A motor shaft's rear bearing, 20 × 32 × 7 mm, must be held down in its aluminium seat so that it can take the gear's thrust, estimated at 150 N, on top of a 40 N preload. The outer ring stands 0.15 mm proud of the seat's face, which is a recess 41.4 mm across with four M2 threads on a 37 mm circle at 45°. On the shaft side, a retaining ring turns in the same plane, with lugs out to a radius of 13.5 mm. Brake spokes sweep 5.5 mm above the bearing's face, and the M2 heads are 2 mm high. Each robot has three such bearings, so 1,500 pieces a year.

What is needed is a flat clamp that presses on the outer ring alone. I cut a ring by laser from 1.5 mm spring steel strip and blacken it.

The bore is 28.4 mm. That covers 1.8 mm of the bearing's outer ring and clears the turning lugs by 0.7 mm. The outside is 41 mm, which drops into the recess with 0.2 mm all round.

Because the bearing stands 0.15 mm proud, the plate meets the ring before it meets the seat, so the screws' force goes into the bearing. A hard strip takes that slight bend and springs back.

The screws lie in slots open to the edge: a closed hole at that radius would leave only 0.8 mm of metal outside it. Thrust and preload together make 190 N, or about 48 N per screw. Plate and heads reach 3.5 mm up, 2 mm below the spokes.

The model, in FreeCAD:

```python
"""Small bearing retainer."""

import FreeCAD as App
import Part
from FreeCAD import Vector

LIP_REACH = 1.8
RETAINER = 1.5
RETAINER_RIM = 4.5
RETAINER_ANGLES = (45, 135, 225, 315)
BEARING_D = 32  # two of the robot's three small joints; the third shares it
CLEARANCE = {2: 2.4, 3: 3.4, 4: 4.5, 5: 5.5, 6: 6.6}

Z = Vector(0, 0, 1)
rim = BEARING_D / 2 + RETAINER_RIM
ring = Part.makeCylinder(rim, RETAINER)
ring.rotate(Vector(0, 0, 0), Z, RETAINER_ANGLES[0])  # the seam falls in a slot
bore = Part.makeCylinder(BEARING_D / 2 - LIP_REACH, RETAINER + 2, Vector(0, 0, -1))

# screw slot, open at the rim
r = CLEARANCE[2] / 2
inner, outer = rim - 2, rim + 2
a, b = Vector(inner, r, -1), Vector(inner, -r, -1)
c, d = Vector(outer, -r, -1), Vector(outer, r, -1)
profile = Part.Wire([
    Part.Arc(a, Vector(inner - r, 0, -1), b).toShape(),
    Part.LineSegment(b, c).toShape(),
    Part.LineSegment(c, d).toShape(),
    Part.LineSegment(d, a).toShape(),
])
slot = Part.Face(profile).extrude(Vector(0, 0, RETAINER + 2))

result = ring.cut(bore)
for angle in RETAINER_ANGLES:
    result = result.cut(slot.rotated(Vector(0, 0, 0), Z, angle))
result = result.removeSplitter()

Part.show(result)
```
